Each side of a toy quadcopter has an arm with two motors that folds down 90 degrees. You design its upper half. Datum: the hinge pin's axis at mid-length; x outward, y along the arm, z up, arm open.

- Pin 1.4; cheeks 5.5 apart and 1.05 thick. Folded stop: their lower edges, at z -4.9. Open stop: a flat at z 1.9, x 1.5 to 2.8.
- Detent: a flat spring-loaded face at x -2.0, y -2.6 to 0.05, z -2.7 to 1.8, pushing outward with 5.6 N plus 4.3 N/mm, up to 1 mm back. Wanted: about 10 N mm onto either end of travel.
- Motors: 6 mm cans, tops at z 7.85, at x 9.7, y ±25, fitted from below. They need air. Thrust 0.12 N each, on 3.7 mm hubs that start at z 8.4.
- Lower half: edge at z -1.1, falling to -2.0 at y ±31.2. Screws 1.4 x 5 at (10.05, ±14), heads bearing at z -3.3, in towers that take the bosses in recesses 3.0 across, down to z -2.3; peg holes 1.2 at (9.7, ±29.7).

A child's push puts 65 N on the stop, 56 N on the pin. 400,000 a year.

The hinge settles the middle. A solid lug 5.3 wide runs between the cheeks on a 1.5 bore, and its flat top at z 1.9 meets the stop. On 5.3 x 1.4 mm of bore the pin's 56 N is 7.5 MPa, easy for ABS.

The lug's inner side carries a corner of 0.65 radius, centred 2.2 from the pin and 52 degrees short of dead centre. Open, 5.6 N acts 1.73 below the pin, 9.7 N mm. Folded, the corner has crossed over and holds with about the same torque.

Each can slides up into a seat 6.04 across until a lip with a 4.2 hole for the hub stops it, so thrust and crashes cannot pull it out. Two windows about 3 wide in each pod cool the can. They are open upward outside the lip, so the injection mould needs a slide only for the pin's bore.

Bosses take the screws, and a peg at each tip keeps the long seam in line.

CAD program (CadQuery, mm):

```python
"""Boom. The origin lies on the motors' line, 9.7 outboard of the hinge pin's axis and 16.3 below it. Drawn as on the left arm, with the craft's nose to -y; the right arm takes the same part, turned half round."""

import math
from itertools import accumulate
import cadquery as cq

ROTOR_X, ROTOR_Y = 26, 25
HINGE_X, HINGE_Z = 16.3, 16.3
WALL, DRAFT = 1.05, 1  # ABS mouldings: the thinnest wall that fills
RUN = 0.2
PILOT_D = 1.1
PILOT_DEPTH = 4.6
BOSS_D = 3.0
SPIGOT = 0.4
PEG_D, PEG_L = 1.1, 1.3
BOOM_SCREWS = [(0.35, 14), (0.35, -14)]  # outboard of the motors' leads, which run in the lower half
WING_X = 19.1
OPEN_STOP_Z = 18.2
CHEEK_IN = 2.75
CHEEK_Z = 11.4
LUG_HALF, LUG_BOTTOM, LUG_TOP, LUG_SHOULDER = 2.65, 12.4, 19.5, 19.0
STEP_X = HINGE_X + HINGE_Z - CHEEK_Z  # folded, the step lies on the cheeks' lower edges
LUG_MOUTH_X = WING_X + RUN  # just outboard of the open stop, where the lug steps up and the lower half ends
KNUCKLE_R, NECK_ROOT = 1.8, 1.5  # the neck is solid, and runs so far into the saddle
PIN_BORE_D = 1.5
CAM_ARM, CAM_R, CAM_ANGLE = 2.2, 0.65, 52  # the corner: from the pin to its centre, its radius, degrees before the dead centre when open
TAPPET_W = 2.65
GUIDE_W = TAPPET_W + RUN
GUIDE_Y = GUIDE_W / 2 - CHEEK_IN + 0.05
BOOM_SEAM, BOOM_TIP_SEAM, BOOM_BOTTOM, BOOM_TIP, BOOM_WIDEST = 15.2, 14.3, 11.7, 31.2, 14.8
BEAM_Y, TIP_CREASE = (0, 10, 17, 22, 25, 28), 0.4  # the flanks meet at each tip in a blunt edge
BEAM = [(BOOM_BOTTOM, (2.2, 2.45, 3.1, 4.1, 4.35, 3.5), 30.65), (13.2, (2.85, 3.1, 3.7, 4.55, 4.75, 3.9), 31.05), (BOOM_WIDEST, (3.1, 3.3, 3.9, 4.7, 4.9, 4.05), BOOM_TIP),
        (17.2, (2.75, 2.9, 3.5, 4.35, 4.6, 3.75), 31.05), (19.0, (2.0, 2.1, 2.7, 3.7, 4.05, 3.25), 30.7), (20.6, (0.9, 1.0, 1.6, 2.8, 3.2, 2.4), 30.2)]
BEAM_TOP = [(0, 20.2), (11, 19.6), (20, 18.3), (26, 17.5), (32, 17.0)]  # y, z
POD_TOP, POD_EDGE_R = 25.3, 0.25
POD = [(16.2, 4.37, 16.0, 0.6), (18.0, 4.33, 15.5, 0.6), (19.5, 4.29, 13.6, 0.6), (21.0, 4.26, 10.0, 0.7), (22.4, 4.22, 7.2, 0.9), (23.8, 4.19, 5.6, 1.2), (POD_TOP, 4.15, 4.8, 1.6)]
FIN_ROOM = [(15.6, 2.3, 13.4, 0.5), (18.2, 2.2, 13.0, 0.5), (20.0, 2.1, 9.4, 0.5), (22.0, 2.0, 5.4, 0.5)]
WINDOW_W, WINDOW_Z, WINDOW_R, WINDOW_ANGLE, LIP_HOLE_D = 3.0, 19.9, 1.1, 60, 4.2
SADDLE_TOP = [(-0.5, 21.1), (1.0, 20.8), (2.2, 19.65), (2.78, 17.9), (2.95, 15.8)]  # x, z
SADDLE_PLAN = [(STEP_X - ROTOR_X, 3.9), (-2.8, 3.9), (-0.2, 6.0), (3.4, 10.8)]  # x, half length
BOOM_ROOM_END, BOOM_PEG_Y, BOOM_TOWER_Z = 28.4, 29.7, 14.4
LIP_Z, SEAT_D, SEAT_DRAFT = POD_TOP - WALL, 6.04, 0.6  # the slotted pod only steadies the can


def level(z):
    return cq.Workplane("XY", origin=(0, 0, z))


def both_sides(half):
    """An outline's points from its half at +x."""
    return [*half, *[(-x, y) for x, y in reversed(half)]]


def both_ends(half):
    """An outline's points from its half at +y."""
    return [*[(x, -y) for x, y in half], *reversed(half)]


def polar(centre, r, angle):
    return centre[0] + r * math.cos(math.radians(angle)), centre[1] + r * math.sin(math.radians(angle))


def posts(places, d, start, end, draft=DRAFT):
    """Upright bosses or core pins, d across at the height start and narrowing with draft to the height end."""
    length = abs(end - start)
    foot, way = cq.Vector(0, 0, start), cq.Vector(0, 0, math.copysign(1, end - start))
    if draft:
        tip = d / 2 - length * math.tan(math.radians(draft))
        post = cq.Solid.makeCone(d / 2, tip, length, foot, way)
    else:
        post = cq.Solid.makeCylinder(d / 2, length, foot, way)
    return cq.Workplane("XY").pushPoints(places).eachpoint(lambda place: post.moved(place))


def beam(inset=0.0):
    """The boom's beam, upper and lower half in one; with an inset, the room in it."""
    quarters = []
    for z, halves, tip in BEAM:
        side = [(max(w - inset * (1 + max(z - BOOM_WIDEST, 0) / 20), 0.25), y - inset * max(y - ROTOR_Y, 0) / 6) for w, y in zip(halves, BEAM_Y)]
        z += inset * max(BOOM_WIDEST - z, 0) / (BOOM_WIDEST - BOOM_BOTTOM)
        quarters.append([(x, y, z) for x, y in (*side, (0.45 * side[-1][0], tip - inset - 0.85), (0, tip - inset))])
    widest = quarters[2]
    run = [0, *accumulate(math.dist(a, b) for a, b in zip(widest, widest[1:]))]
    sections = []
    for quarter in quarters:
        sections.append(cq.Wire.assembleEdges([
            cq.Edge.makeSpline(
                [cq.Vector(sx * x, sy * y, z) for x, y, z in quarter],
                tangents=[cq.Vector(0, sy, 0), cq.Vector(-0.85 * sx, TIP_CREASE * sy, 0)],
                parameters=run,
                scale=False,
            )
            for sx, sy in ((1, 1), (-1, 1), (-1, -1), (1, -1))
        ]))
    top = [(s * y, z - inset) for s, rows in ((-1, BEAM_TOP[:0:-1]), (1, BEAM_TOP)) for y, z in rows]
    under_top = (
        cq.Workplane("YZ")
        .moveTo(*top[0])
        .spline(top[1:], includeCurrent=True)
        .lineTo(top[-1][0], 0)
        .lineTo(top[0][0], 0)
        .close()
        .extrude(6, both=True)
    )
    return cq.Workplane(obj=cq.Solid.makeLoft(sections)).intersect(under_top)


def teardrops(rows, edge_r=0.0):
    """Lofts round both motors' axes that run out in fins towards the boom's middle."""
    sections = []
    for z, r, reach, edge in rows:
        turn = math.asin((r - edge) / (reach - edge))
        c, s, fin = math.cos(turn), math.sin(turn), ROTOR_Y - reach + edge
        sections.append(
            level(z)
            .moveTo(r * c, ROTOR_Y - r * s)
            .threePointArc((0, ROTOR_Y + r), (-r * c, ROTOR_Y - r * s))
            .lineTo(-edge * c, fin - edge * s)
            .threePointArc((0, fin - edge), (edge * c, fin - edge * s))
            .close()
            .val()
        )
    drop = cq.Workplane(obj=cq.Solid.makeLoft(sections))
    if edge_r:
        drop = drop.faces(">Z").edges().fillet(edge_r)
    return drop.mirror("XZ", union=True)


def seam_height(y):
    return BOOM_SEAM - (BOOM_SEAM - BOOM_TIP_SEAM) * (y / BOOM_TIP) ** 2


def under_boom_seam():
    """All that lies under the boom's arched seam."""
    end = 2 * BOOM_TIP
    z = seam_height(end)
    return (
        cq.Workplane("YZ")
        .moveTo(-end, z)
        .threePointArc((0, BOOM_SEAM), (end, z))
        .lineTo(end, -end)
        .lineTo(-end, -end)
        .close()
        .extrude(end, both=True)
    )


PIVOT = (HINGE_X - ROTOR_X, HINGE_Z)
CAM_CENTRE = polar(PIVOT, CAM_ARM, 180 + CAM_ANGLE)
PODS = [(0, ROTOR_Y), (0, -ROTOR_Y)]
BOOM_PEGS = [(0, BOOM_PEG_Y), (0, -BOOM_PEG_Y)]


def boom_room():
    """The room in the beam, which leaves its tips solid for the pegs"""
    ends = both_sides([(BOOM_ROOM_END - 0.1, BOOM_BOTTOM - 1), (BOOM_ROOM_END, seam_height(BOOM_ROOM_END)), (BOOM_ROOM_END - 0.2, POD_TOP)])
    return beam(WALL).intersect(cq.Workplane("YZ").polyline(ends).close().extrude(6, both=True))


def motor_seat(top=LIP_Z):
    """The rear motor's bore: a lead-in, and the drafted seat that steadies the can under the lip"""
    mouth, end = ((SEAT_D / 2 + (LIP_Z - z) * math.tan(math.radians(SEAT_DRAFT)), z) for z in (BOOM_SEAM + 2, top))
    return (
        cq.Workplane("XZ", origin=(0, ROTOR_Y, 0))
        .polyline([(0, BOOM_SEAM), (mouth[0] + 0.35, BOOM_SEAM), (mouth[0] + 0.3, BOOM_SEAM + 1), mouth, end, (0, top)])
        .close()
        .revolve(360, (0, 0, 0), (0, 1, 0))
    )


def pod_windows():
    """The four windows that show the cans; the lip bridges them."""
    way = (math.sin(math.radians(WINDOW_ANGLE)), math.cos(math.radians(WINDOW_ANGLE)), 0)
    points = both_sides([(WINDOW_W / 2 - 0.1, WINDOW_Z), (WINDOW_W / 2 + 0.1, POD_TOP + 1)])
    window = cq.Sketch().polygon([*points, points[0]]).vertices("<Y").fillet(WINDOW_R)
    return (
        cq.Workplane(cq.Plane(origin=(0, ROTOR_Y, 0), xDir=(-way[1], way[0], 0), normal=way))
        .workplane(offset=1.9)
        .placeSketch(window)
        .extrude(3.5)
        .cut(motor_seat(POD_TOP + 2))
        .mirror("YZ", union=True)
        .mirror("XZ", union=True)
    )


def make_saddle():
    profile = (
        cq.Workplane("XZ")
        .moveTo(*SADDLE_TOP[0])
        .spline(SADDLE_TOP[1:], tangents=[(1, 0), (0.04, -1)], includeCurrent=True)
        .lineTo(1, BOOM_SEAM - 1)
        .lineTo(PIVOT[0], BOOM_SEAM - 1)
        .lineTo(PIVOT[0], LUG_TOP)
        .lineTo(STEP_X - ROTOR_X, LUG_TOP)
        .close()
        .extrude(12, both=True)
    )
    return level(BOOM_SEAM - 0.5).polyline(both_ends(SADDLE_PLAN)).close().extrude(8, taper=DRAFT).intersect(profile)


def make_lug():
    shoulder, root, chin = LUG_MOUTH_X - ROTOR_X, STEP_X + 0.3 - ROTOR_X, HINGE_Z - KNUCKLE_R + 0.05
    neck = (
        cq.Workplane("XZ")
        .polyline([(PIVOT[0], chin), (shoulder - 0.9, chin), (shoulder - 0.1, BOOM_SEAM), (root, BOOM_SEAM), (root, LUG_TOP - 0.05), (shoulder, LUG_SHOULDER), (shoulder, OPEN_STOP_Z),
                   (PIVOT[0] + 0.6, OPEN_STOP_Z), (PIVOT[0], HINGE_Z + KNUCKLE_R - 0.05)])
        .close()
        .extrude(CHEEK_IN, both=True)
    )
    knuckle = cq.Workplane("XZ").moveTo(*PIVOT).circle(KNUCKLE_R).extrude(CHEEK_IN, both=True)
    # The detent's corner, before the tappet. Both flanks fall back, so that the tappet bears on the corner alone
    start, end = polar(CAM_CENTRE, CAM_R, 171), polar(CAM_CENTRE, CAM_R, 282)
    cam = (
        cq.Workplane("XZ", origin=(0, GUIDE_Y + GUIDE_W / 2, 0))
        .moveTo(*start)
        .threePointArc(polar(CAM_CENTRE, CAM_R, 225), end)
        .lineTo(PIVOT[0] + KNUCKLE_R, chin + 0.1)
        .lineTo(*polar(PIVOT, KNUCKLE_R - 0.1, 171))
        .close()
        .extrude(GUIDE_W + 0.1)
    )
    flanks = (
        cq.Workplane("YZ")
        .polyline(both_sides([(LUG_HALF - 0.04, LUG_BOTTOM), (LUG_HALF, HINGE_Z), (LUG_HALF - 0.05, LUG_TOP + 0.5)]))
        .close()
        .extrude(ROTOR_X, both=True)
    )
    return neck.union(knuckle).union(cam).intersect(flanks)


def make_boom():
    room_x = STEP_X + NECK_ROOT - ROTOR_X
    saddle_room = (
        level(BOOM_SEAM - 1)
        .moveTo(room_x / 2, 0)
        .rect(abs(room_x), 2 * (SADDLE_PLAN[0][1] - WALL))
        .extrude(LUG_TOP - WALL - (BOOM_SEAM - 1), taper=DRAFT)
    )
    room = (
        boom_room()
        .union(teardrops(FIN_ROOM))
        .union(saddle_room)
        .cut(posts(BOOM_SCREWS, BOSS_D + 0.1, POD_TOP - 3, BOOM_BOTTOM, 0.7))
    )
    boom = beam().union(teardrops(POD, POD_EDGE_R))
    # Saddle over the middle
    boom = boom.union(make_saddle()).cut(under_boom_seam())
    # Lug: its flat top is the open stop
    boom = boom.union(make_lug()).cut(room)
    # Screw bosses, and pegs at the tips
    tower_end = BOOM_TOWER_Z - SPIGOT
    boom = (
        boom.union(posts(BOOM_SCREWS, BOSS_D - 0.1, BOOM_SEAM + 0.3, tower_end, 0.7))
        .union(posts(BOOM_PEGS, PEG_D, BOOM_SEAM, seam_height(BOOM_PEG_Y) - PEG_L, 2))
    )
    # Pilot holes, with a lead-in, for screws that come from below
    boom = (
        boom.cut(posts(BOOM_SCREWS, PILOT_D, tower_end, tower_end + PILOT_DEPTH, 0))
        .cut(posts(BOOM_SCREWS, PILOT_D + 0.4, tower_end, tower_end + 0.3, 38))
    )
    # Motor seats with their lead-in, under the lip
    boom = (
        boom.cut(motor_seat().mirror("XZ", union=True))
        .cut(posts(PODS, LIP_HOLE_D, LIP_Z, POD_TOP, 0))
        .cut(pod_windows())
    )
    pin_bore = cq.Workplane("XZ").moveTo(*PIVOT).circle(PIN_BORE_D / 2).extrude(CHEEK_IN, both=True)
    return boom.cut(pin_bore)


result = make_boom()
```
